A drone's ground station, 16.5 kg with the drone on it, stands on four round carbon tubes, 20 mm outside and 18 mm inside, cut square. Each needs a foot that protects the tube's end, grips wet tarmac and stays on when the leg is pulled out of mud. Each leg carries about 40 N.

For transport the leg lies level under the station, its axis 16 mm below the flat underside, with the foot still on. Take the ground as datum; the tube's end stands 4 mm above it. Sun, rain and frost. We need 800 a year.

EPDM stands sun and frost, and 800 a year justify a simple mould. The foot is a plain cup, widest 9 mm above the ground, and the mould parts at that line.

The sole is 4 mm thick under the tube's end. Its edge has a 4 mm radius, which leaves a flat of about 16 mm: 40 N on 200 mm² is 0.2 MPa, easy for rubber. The tube's end presses harder, on a ring of only 60 mm²: 0.7 MPa, which the sole still bears.

The bore is 19.6 mm on a 20 mm tube, a stretch of 2% over 17 mm of length. That is too little for mud: with rubber of 4 MPa modulus, a mean wall of 2 mm and a friction of 0.5 it grips with about 9 N, while suction under the foot can reach 47 N (0.1 MPa on 470 mm²). So the foot must also be glued on, with cyanoacrylate for rubber round the tube's cleaned end: over 1070 mm² of bore the suction is a shear of only 0.04 MPa, and such a bond bears more than 1 MPa. A worn foot is then cut off, and the tube scraped clean for the next. The wall thins to 1.5 mm at the lip, where it has to stretch over the tube.

At its widest the foot is about 24 mm across, so it clears the underside by almost 4 mm when the leg is stowed.

CAD program (OpenSCAD, mm):

```openscad
// Foot.

$fn = 96;

LEG_D = 20;
FOOT_HEIGHT = 21;
FOOT_SOLE = 4;

FOOT = [
    [0, 0],
    [11.8, 0, 4],
    [12.2, 9, 10],
    [11.3, FOOT_HEIGHT],
    [LEG_D / 2 - 0.2, FOOT_HEIGHT],
    [LEG_D / 2 - 0.2, FOOT_SOLE],
    [0, FOOT_SOLE]
];

function xy(p) = [p[0], p[1]];
function unit(v) = v / norm(v);

// The arc of radius r in an outer corner p, counterclockwise from the side of a to the side of b.
function arc(a, p, b, r) =
    let (
        back = unit(a - p),
        on = unit(b - p),
        half = acos(back * on) / 2,
        centre = p + unit(back + on) * r / sin(half),
        start = p + back * r / tan(half) - centre,
        from = atan2(start[1], start[0]),
        sweep = 180 - 2 * half,
        steps = ceil($fn * sweep / 360)
    )
    [for (i = [0:steps]) centre + r * [cos(from + sweep * i / steps), sin(from + sweep * i / steps)]];

// A flat face through corners [u, v] or [u, v, radius].
module outline(points) {
    n = len(points);
    polygon([
        for (k = [0:n - 1])
            each len(points[k]) > 2
                ? arc(xy(points[(k + n - 1) % n]), xy(points[k]), xy(points[(k + 1) % n]), points[k][2])
                : [points[k]]
    ]);
}

// A profile of [radius, z] or [radius, z, corner radius] revolved about z.
module turned(profile) {
    rotate_extrude() outline(profile);
}

turned(FOOT);
```
